Seal the screwed joint between a fire monitor's barrel and its nozzle. The joint is a G3 pipe thread, carries water or foam at 16 bar, and is undone now and then for service.

All diameters are from the common axis. Both parts have a 75 mm bore. The barrel's end face is flat from there out to 84.3 mm, where a chamfer begins. The nozzle's inner face is flat too, and behind its thread there is a relief 88.9 mm across. The thread's crests leave 84.9 mm free, and the seal has to go in past them. Made up, the two faces stand 2.5 mm apart.

Nothing may hang into the waterway, where it would disturb the jet. One is needed per monitor, 200 a year, plus spares.

A flat ring between the two faces is enough, and a fitter can replace it without tools. EPDM suits water and foam, and it is simply cut from 3 mm sheet.

In the 2.5 mm gap the ring is squeezed by 0.5 mm, or 17%. The outside is 88.5 mm, so that the relief centres the ring to 0.2 mm. It is bent by hand to pass the thread's crests. A ring of 84.88 mm would pass them unbent, but nothing would centre it: it could drop 2 mm in the relief, and even with a bore of 76 mm its edge would then hang over 1.5 mm into the waterway.

The bore is 77.5 mm, not 75. The ring bears on over 3 mm of the barrel's flat face, and rubber keeps its volume: squeezed there, it spreads by some 0.7 mm. Even if all of that goes inward, on a ring that lies 0.2 mm off the axis, the edge stays 0.3 mm out of the water.

The model, in build123d:

```python
"""Nozzle washer."""

import math
from build123d import *

BORE = 75  # waterway
OUTLET_D = 87.88
WASHER_T = 3


def contour(corners):
    """A closed outline as (point, middle of the arc that reaches it or None). A corner's third number is a chamfer or, if negative, a radius."""
    out = []
    for before, corner, after in zip(corners[-1:] + corners, corners, corners[1:] + corners[:1]):
        here, size = Vector(corner[:2]), corner[2] if len(corner) > 2 else 0
        if not size:
            out.append((here, None))
            continue
        back, on = (Vector(before[:2]) - here).normalized(), (Vector(after[:2]) - here).normalized()
        half = math.radians(back.get_angle(on)) / 2
        reach = size if size > 0 else -size / math.tan(half)
        middle = None if size > 0 else here + (back + on).normalized() * -size * (1 / math.sin(half) - 1)
        out += [(here + back * reach, None), (here + on * reach, middle)]
    return out


def shape(corners, plane=Plane.XZ):
    """The face inside an outline; on the default plane a corner is (radius, height)."""
    points = contour(corners)
    with BuildSketch(plane) as sketch:
        with BuildLine():
            for (start, _), (end, middle) in zip(points[-1:] + points, points):
                if middle is not None:
                    ThreePointArc(start, middle, end)
                elif (end - start).length > 1e-6:
                    Line(start, end)
        make_face()
    return sketch.sketch


def turn(corners, mode=Mode.ADD, plane=Plane.XY):
    """Revolves an outline about the plane's normal."""
    return revolve(shape(corners, Plane(plane.origin, plane.x_dir, -plane.y_dir)), Axis(plane.origin, plane.z_dir), mode=mode)


def band(inner, outer, low, high, edge=0):
    return [(inner / 2, low, edge * bool(inner)), (outer / 2, low, edge), (outer / 2, high, edge), (inner / 2, high, edge * bool(inner))]


with BuildPart() as washer:
    turn(band(BORE + 2.5, OUTLET_D + 0.6, 0, WASHER_T))  # the relief behind the nozzle's thread, OUTLET_D + 1, centres it

result = washer.part
```
